A panel disconnector's three blades are worked by a steel shaft, 15 mm across, that lies parallel to the panel. This part turns the shaft's free end when a push rod moves it.

Positions are from the shaft's axis, with the blades shut; angles run from straight up toward the panel's front.

- In a cabinet the rod comes from the front and needs a pivot at 46 mm, 140°.
- For bench work the rod lies along the panel and needs a pivot at 53 mm, 85°.
- The rod ends in a fork, 6.4 mm wide inside, with a 6 mm pin.
- The shaft turns about 48° to open, carrying the 140° pivot toward the panel, whose face is 30 mm behind the axis.
- With a blade stuck, 300 N on the 155 mm handle, through its 18 mm crank, makes the rod push or pull with 2.6 kN at mid-swing. With the blades shut, the crank stands 11° from dead centre, an arm of only 3.4 mm, and the pull can reach 13.7 kN. No lasting bend is allowed.
- Dry indoor air.
- 3,000 a year, with no money for a die.

The lever has to offer two pivots on one shaft and carry the rod's force at either, 2.6 kN at mid-swing and up to 13.7 kN with the blades shut.

I laser-cut it from 6 mm S355 plate, which needs no die and welds well to the shaft. The plate leaves 0.2 mm of play on each side in the fork. It is also thick enough for the shaft to enter 4 mm deep, with a 2 mm plug weld over its end and a fillet weld round it on the other face.

One filled triangle joins the shaft and both eyes, so neither eye hangs on a thin arm. A 10 mm radius round each 6.2 mm eye leaves 6.9 mm of metal beside the pin. With the blades open, the lower corner still clears the panel by more than 10 mm.

The hub is 28 mm across, round a 15.25 mm hole that slides over the shaft. At mid-swing the longer arm brings 2.6 kN × 53 mm = 138 Nm. Counting only the hub's width less the hole, 657 mm³, that is about 210 MPa, still well below the steel's 355 MPa.

With a blade stuck shut, the lever misses its need: 13.7 kN × 53 mm = 726 Nm would mean 1,100 MPa if nothing else gave way. A wider hub is no cure, since a 15 mm shaft of the same steel twists for good at about 180 Nm. The handle must change: a 26 mm crank that swings 90° instead of 160°, half to each side of square to the rod, under an arch 8 mm larger in radius. It moves the rod about as far, some 35 mm, and 300 N then gives at most 300 × 155 / (26 × sin 45°) = 2.5 kN, which this lever carries as drawn.

CAD program (build123d, mm):

```python
"""End lever."""

from math import cos, radians, sin
from build123d import *

LEVER_T = 6
PIN_HOLE = 6.2
SHAFT_HOLE = 15.25
CRANK_HUB = 28
FRONT_EYE = (46, 140)  # radius and angle, blades shut
BENCH_EYE = (53, 85)  # a second eye gives the laid-down drive the same travel, in the opposite sense
FORK_W = 20


def polar(r, angle):
    return Vector(r * cos(radians(angle)), r * sin(radians(angle)))


eyes = [polar(*BENCH_EYE), polar(*FRONT_EYE)]
with BuildPart() as lever:
    with BuildSketch():
        Polygon((0, 0), *eyes, align=None)
        offset(amount=FORK_W / 2)
        Circle(CRANK_HUB / 2)
        Circle(SHAFT_HOLE / 2, mode=Mode.SUBTRACT)
        with Locations(*eyes):
            Circle(PIN_HOLE / 2, mode=Mode.SUBTRACT)
    extrude(amount=LEVER_T)

result = lever.part
```
